- Separate raceway for the inboard ball row of a wheel bearing; it turns with the hub, and its position sets the preload.
- Datum: the hub's step, inboard positive.
- Hub seat: 47.04 h5, with a 1.5 root radius at the step. The hub is 55.2 across there.
- After fitting, the hub's soft end is formed outward over this ring's far face at +23, to 56 across.
- Balls: fifteen of 12.7 mm on a 68 circle, centred at +9, contact angle 35 degrees, thrusting inboard. The raceway must close on them by 0.02 mm axially.
- A seal ring with a 66.9 bore grips the outside from +16 to +21.8.
- Worst ball load 7.5 kN; grease, up to 150 °C briefly.
- Needed: 200,000 a year.

The ring has to carry 7.5 kN on one ball within a thin section: 4.1 mm between the bore and the bottom of the raceway. A 2.8 mm induction-hardened layer would leave only 1.3 mm of core, so it is 100Cr6, hardened through and ground all over.

It is 23 mm long, from the step to the formed lip. The 47 H5 bore is 0.018 to 0.040 mm tight on the seat. At the far face the bore has a 2.5 mm radius, so the hub's end bends round a curve and not a sharp edge. At the step a chamfer 1.5 by 2 mm clears the hub's root radius and leads the ring on.

The raceway's 6.55 mm radius fits the ball closely, at 0.516 of its diameter. It rises to a shoulder only on the inboard side, where the thrust goes. That shoulder is 67 mm across and 7 mm long, enough to grip the whole seal sleeve.

The part in OpenSCAD (millimetres):

```openscad
// Inner ring. Z points inboard; the hub's step, from which the brief measures, is at Z = 56.

$fn = 192;

INBOARD_ROW = 65;
STEP_Z = 56;  // stop for the inner ring
END_FACE = 79;
EDGE = 0.5;  // chamfer on turned edges
BALL_D = 12.7;
BALL_CIRCLE = 68;
CONTACT_ANGLE = 35;
INNER_GROOVE = 6.55;
PRELOAD = 0.02;  // by which the inner ring closes on the balls; set by the balls' grade
SHOULDER_D = 67;
PITCH_R = BALL_CIRCLE / 2;
INNER_RACE_R = PITCH_R + (INNER_GROOVE - BALL_D / 2) * cos(CONTACT_ANGLE) - INNER_GROOVE;
INNER_WRAP = 83;
SEAT_D = 47;
SEAT_CORNER = 2.5;

function point(corner) = [corner[0], corner[1]];
function unit(v) = v / norm(v);

// Points of the arc that rounds the corner at b, on the way from a to c.
function fillet(a, b, c, radius) =
    let (
        u = unit(a - b),
        v = unit(c - b),
        half = acos(u * v) / 2,
        centre = b + unit(u + v) * radius / sin(half),
        start = b + u * radius / tan(half) - centre,
        from = atan2(start[1], start[0]),
        sweep = (cross(u, v) < 0 ? 1 : -1) * (180 - 2 * half),
        steps = ceil($fn * abs(sweep) / 360)
    )
    [for (i = [0 : steps])
        centre + radius * [cos(from + sweep * i / steps), sin(from + sweep * i / steps)]];

// A half section about Z through corners [r, z], or [r, z, radius] where they are rounded.
module section(corners) {
    n = len(corners);
    polygon([
        for (i = [0 : n - 1])
            if (len(corners[i]) == 3)
                each fillet(point(corners[(i + n - 1) % n]), point(corners[i]),
                            point(corners[(i + 1) % n]), corners[i][2])
            else
                corners[i]
    ]);
}

// Corners of a raceway that rises from its bottom to a shoulder above (way 1) or below (-1) the row.
function raceway(row, way, bottom_r, shoulder_r, groove_r, wrap) =
    let (z = row + way * (groove_r * tan(wrap / 2) - (groove_r - BALL_D / 2) * sin(CONTACT_ANGLE)))
    [[bottom_r, z, groove_r], [shoulder_r, z + way * abs(shoulder_r - bottom_r) / tan(wrap)]];

RING_GROOVE = raceway(INBOARD_ROW - PRELOAD, 1, INNER_RACE_R, SHOULDER_D / 2, INNER_GROOVE, INNER_WRAP);
INNER_OUTSIDE = [
    [INNER_RACE_R - EDGE, STEP_Z], [INNER_RACE_R, STEP_Z + 1], each RING_GROOVE,
    [SHOULDER_D / 2, END_FACE - EDGE], [SHOULDER_D / 2 - 0.2, END_FACE]];
INNER_BORE = [[SEAT_D / 2, END_FACE, SEAT_CORNER], [SEAT_D / 2, STEP_Z + 2], [SEAT_D / 2 + 1.5, STEP_Z]];

module ring() {
    rotate_extrude()
        section(concat(INNER_OUTSIDE, INNER_BORE));
}

ring();
```
